A robot arm's two shoulder servos stand on a plastic turntable, 3 mm thick, and are screwed to it from below. We need something under the turntable for those screws to pull against.

Take the waist axis as centre, x forward. Eight M2.5 x 10 cap screws, heads 4.5 across, sit at x ±8 and y ±27 and ±39. They pass this part, the turntable and a 2 mm foot, then enter servo threads 4 mm deep. The servos settle up to 0.4 mm either way along y before tightening. Four M4 screws pass through on a circle of 82, at 45°, into the bearing beneath. A plastic hub closes against the underside; 6 mm holes in it take the eight cap screws' heads. Cables rise through 12 mm holes in turntable and hub at x 21, and mustn't chafe. The fixed housing round it has a bore of 121.

If the arm jams, each screw on one side pulls 130 N. We build 200 a year.

Small heads on plastic would sink in over time, so this is metal: a disc of 5052 sheet, laser-cut, with nothing to bend or tap.

Thickness follows from the screws. Of their 10 mm, turntable and foot use 5; a 2 mm plate leaves 3 mm in a thread that is 4 deep. The eight holes are slots, 2.9 wide and 0.8 longer along y, so that the servos can find their own spacing. A 4.5 mm head still bears on about 7 mm² there, and 130 / 7 = 19 MPa is little for aluminium.

The disc is 92 across, which leaves 2.75 mm of metal outside the M4 holes. The cable hole is 20 mm where the neighbours have 12. Its edge thus stands 4 mm back, and the wires touch only plastic.

CAD program (CadQuery, mm):

```python
"""Backing plate."""

import math
import cadquery as cq

CLEAR = {2: 2.4, 2.5: 2.9, 3: 3.4, 4: 4.5, 5: 5.5}  # ISO 273, medium
SERVO_H = 34
SIDE_Z = (-11, -23)
END_Y = 8
HORN_H = 2
RING_INNER_CIRCLE = 82
BACKING_T, BACKING_RISER = 2, 20  # its edge stands back from the feeds, which touch only the plastic above and below
HUB_D = 92
RISER_X = 21
FOOT_SETTING = 0.8
ROOT_HALF = 14
SHOULDER_Y = ROOT_HALF + HORN_H + SERVO_H / 2  # a shoulder servo's middle


def polar(radius, angle):
    return radius * math.cos(math.radians(angle)), radius * math.sin(math.radians(angle))


DISC_SCREWS = [polar(RING_INNER_CIRCLE / 2, 45 + 90 * k) for k in range(4)]
SIDE_ROWS = [z + SERVO_H / 2 for z in SIDE_Z]  # from a servo's middle
FOOT_HOLES = [(s * END_Y, y) for s in (-1, 1) for y in SIDE_ROWS]
FOOT_SCREWS = [(x, s * SHOULDER_Y + y) for s in (-1, 1) for x, y in FOOT_HOLES]
across = HUB_D
thick = BACKING_T
riser = BACKING_RISER

disc = (
    cq.Workplane("XY")
    .circle(across / 2)
    .pushPoints(DISC_SCREWS)
    .circle(CLEAR[4] / 2)
    .pushPoints([(RISER_X, 0)])
    .circle(riser / 2)
    .pushPoints(FOOT_SCREWS)  # slots, since the servos settle along y before tightening
    .slot2D(FOOT_SETTING + CLEAR[2.5], CLEAR[2.5], 90)
    .extrude(thick)
)

result = disc
```
